This part holds a live pin in a steel panel and receives a cable plug that locks on it and turns. Heights run from its mouth toward the panel.

- Panel: outer face at 18 mm, 1.5 mm thick, 17 mm hole, four M3 screws on a 20 mm square. Room: 32 mm square.
- Gasket: 27 mm square, 2 mm thick, to be clamped to 1.6 mm.
- Pin: 6 mm, front at 4 mm. Its 8.8 mm band lies at 19 to 24 mm, its 12 mm collar at 26.5 to 32.5 mm. A 20 mm wide bar lies on the collar.
- Plug: well of 17.8 mm, 7.5 mm deep. Its latch tooth fills 3.35 to 5.5 mm, down to 7.4 mm from the axis, and pulls with 100 N.
- O-ring: 1.5 mm cord on a 10.6 mm spigot, at 1 to 3 mm.
- Plug's nose: 11.2 mm, reaching 16.8 mm, with four 1.1 mm keys out to a radius of 6.15 mm. Five keys must not enter.
- 1,000 V, 14 mm creepage to the panel, V-0, −40 to 125 °C.
- 100,000 a year.

The housing must insulate, lock and seal round one pin, so it is injection moulded over the pin in glass-filled V-0 polyamide 6. Slides form the latch groove and the ribs.

- The tube is 17.4 mm across. Its groove runs right round, 14.6 mm in diameter from 3.2 to 5.8 mm, so the latch holds at any angle. The wall behind it is about 1 mm; 100 N over some 43 mm² is 2.3 MPa on average, and about 8 MPa on the tooth's side.
- The 13 mm mouth squeezes the O-ring to 1.2 mm, or 20%.
- Twelve keyways accept four keys at 90° and refuse five at 72°. Their lands begin in points that steer the keys.
- The 29 mm flange has a recess 1.6 mm deep, so its rim meets the panel and sets the gasket's squeeze.
- A plain boss would give 13.6 mm of creepage to the overhanging bar. Three ribs, 1.5 mm thick and 1.5 mm apart, raise it to about 19 mm.

CAD program (CadQuery, mm):

```python
"""Receptacle housing."""

import cadquery as cq
from math import radians, tan

DRAFT = 0.6
TUBE_D, TUBE_L, LIP_H, LIP_LEAD, GROOVE_D, GROOVE_TOP = 17.4, 13.5, 3.2, 2.8, 14.6, 5.8
FLANGE_W, FLANGE_T, FLANGE_R = 29, 4.5, 3
FLANGE_TOP = TUBE_L + FLANGE_T
HOLE_PITCH, HOLE_D = 20, 3.4  # M3 clearance, ISO 273
BOSS_D, NECK_D, BOSS_FOOT, BOSS_TOP = 16.5, 14.3, 20.5, 32
RIBS, RIB_FIRST, RIB_PITCH, RIB_H = 3, 22.3, 3, 1.5
MOUTH_D, MOUTH_LEAD, MOUTH_L, CAVITY_D, CAVITY_L = 13, 0.8, 2.9, 11.5, 17.4  # behind the mouth's lead-in
KEYWAYS, KEYWAY_R = 12, 6.3  # their number codes the pole: a positive plug's five keys don't enter
LAND_W, LAND_FROM, POINT_L = 1.3, 4.3, 1.5
GASKET_W = 27
GASKET_R = 2.2
GASKET_SUNK = 1.6
PIN_D, PIN_SUNK, PIN_L = 6, 4, 15
KNURL_D, KNURL_TO, ANCHOR_D = 8.8, 20, 7  # moulded in: the knurl takes the nut's torque, the groove behind it push and pull
COLLAR_D, COLLAR_FLATS, COLLAR_FROM = 12, 9, 22.5
COLLAR_TOP = BOSS_TOP - PIN_SUNK + 0.5  # proud of the boss, so that the nut clamps on copper only
RAMP = 20


def turned(*points):
    """Revolves an outline of (radius, height) points about the Z axis."""
    return cq.Workplane("XZ").polyline(points).close().revolve(360, (0, 0, 0), (0, 1, 0))


def drawn(plane, length, *points):
    """Extrudes an outline evenly to both sides of its plane."""
    return cq.Workplane(plane).polyline(points).close().extrude(length / 2, both=True)


def mirrored(points):
    return [*points, *[(-x, y) for x, y in reversed(points)]]


def pointed(point, shoulder, root, width):
    """A rib's outline: it widens from a point to its shoulder, and by its draft from there to its root."""
    return [(0, point), *mirrored([(width / 2, shoulder), (width / 2 + abs(root - shoulder) * tan(radians(DRAFT)), root)])]


def rounded_square(width, radius):
    return cq.Sketch().rect(width, width).vertices().fillet(radius)


def make_pin():
    """The pin's moulded-in envelope, up to the top of its collar."""
    r, knurl = PIN_D / 2, KNURL_D / 2
    pin = turned((0, 0), (r, 0), (r, PIN_L), (knurl, PIN_L), (knurl, KNURL_TO), (ANCHOR_D / 2, KNURL_TO),
                 (ANCHOR_D / 2, COLLAR_FROM), (COLLAR_D / 2, COLLAR_FROM), (COLLAR_D / 2, COLLAR_TOP), (0, COLLAR_TOP))
    flats = (
        cq.Workplane("XY", origin=(0, 0, COLLAR_FROM))
        .rarray(COLLAR_FLATS + 4, 1, 2, 1)
        .rect(4, COLLAR_D)
        .extrude(COLLAR_TOP - COLLAR_FROM)
    )
    return pin.cut(flats)


recess = FLANGE_TOP - GASKET_SUNK
body = (
    cq.Workplane("XY", origin=(0, 0, FLANGE_TOP))
    .placeSketch(rounded_square(FLANGE_W, FLANGE_R))
    .extrude(-FLANGE_T, taper=1)
    .faces("<Z").edges().fillet(0.4)
)
body = body.cut(
    cq.Workplane("XY", origin=(0, 0, recess))
    .placeSketch(rounded_square(GASKET_W + 0.2, GASKET_R))
    .extrude(GASKET_SUNK)
)

# Tube with the latch groove, and the boss with its creepage ribs
body = body.union(turned(
    (0, 0), (TUBE_D / 2 - LIP_LEAD * tan(radians(RAMP)), 0), (TUBE_D / 2, LIP_LEAD), (TUBE_D / 2, LIP_H), (GROOVE_D / 2, LIP_H),
    (GROOVE_D / 2, GROOVE_TOP), (TUBE_D / 2, GROOVE_TOP), (TUBE_D / 2 + 0.15, TUBE_L), (BOSS_D / 2 + 0.05, recess),
    (BOSS_D / 2, BOSS_FOOT), (NECK_D / 2, BOSS_FOOT), (NECK_D / 2 - 0.2, BOSS_TOP), (0, BOSS_TOP)))
for i in range(RIBS):
    body = body.union(cq.Workplane("XY", origin=(0, 0, RIB_FIRST + i * RIB_PITCH)).circle(BOSS_D / 2).extrude(RIB_H))
body = (
    body.edges("%CIRCLE")
    .filter(lambda e: abs(e.radius() - BOSS_D / 2) < 0.01 or e.Center().z < 0.01 or e.Center().z > BOSS_TOP - 0.01)
    .fillet(0.3)
)
body = body.edges("%CIRCLE").filter(lambda e: abs(e.radius() - GROOVE_D / 2) < 0.01).fillet(0.2)
body = body.edges("%CIRCLE").filter(lambda e: abs(e.radius() - TUBE_D / 2 - 0.15) < 0.01).fillet(0.6)
for plane in ("XZ", "YZ"):  # gussets
    body = body.union(drawn(plane, 1.4, *mirrored([(TUBE_D / 2 - 0.1, TUBE_L - 5.5), (TUBE_D / 2 + 2, TUBE_L)])))

# Sealing bore and room for the nose; the lands between the keyways begin in edges
body = body.cut(turned(
    (0, 0), (MOUTH_D / 2 + 0.45, 0), (MOUTH_D / 2, MOUTH_LEAD), (MOUTH_D / 2 - 0.02, MOUTH_L), (KEYWAY_R, MOUTH_L + 0.4),
    (KEYWAY_R - 0.14, CAVITY_L), (0, CAVITY_L)))
lands = drawn("XZ", MOUTH_D, *pointed(LAND_FROM, LAND_FROM + POINT_L, CAVITY_L, LAND_W)).cut(
    turned((0, 0), (CAVITY_D / 2 + 0.04, 0), (CAVITY_D / 2 - 0.14, CAVITY_L), (0, CAVITY_L)))  # an opposite pair
for i in range(KEYWAYS // 2):
    body = body.union(lands.rotate((0, 0, 0), (0, 0, 1), (i + 0.5) * 360 / KEYWAYS))

body = (
    body.copyWorkplane(cq.Workplane("XY", origin=(0, 0, FLANGE_TOP)))
    .rarray(HOLE_PITCH, HOLE_PITCH, 2, 2)
    .hole(HOLE_D)
)
result = body.cut(make_pin().translate((0, 0, PIN_SUNK)))
```
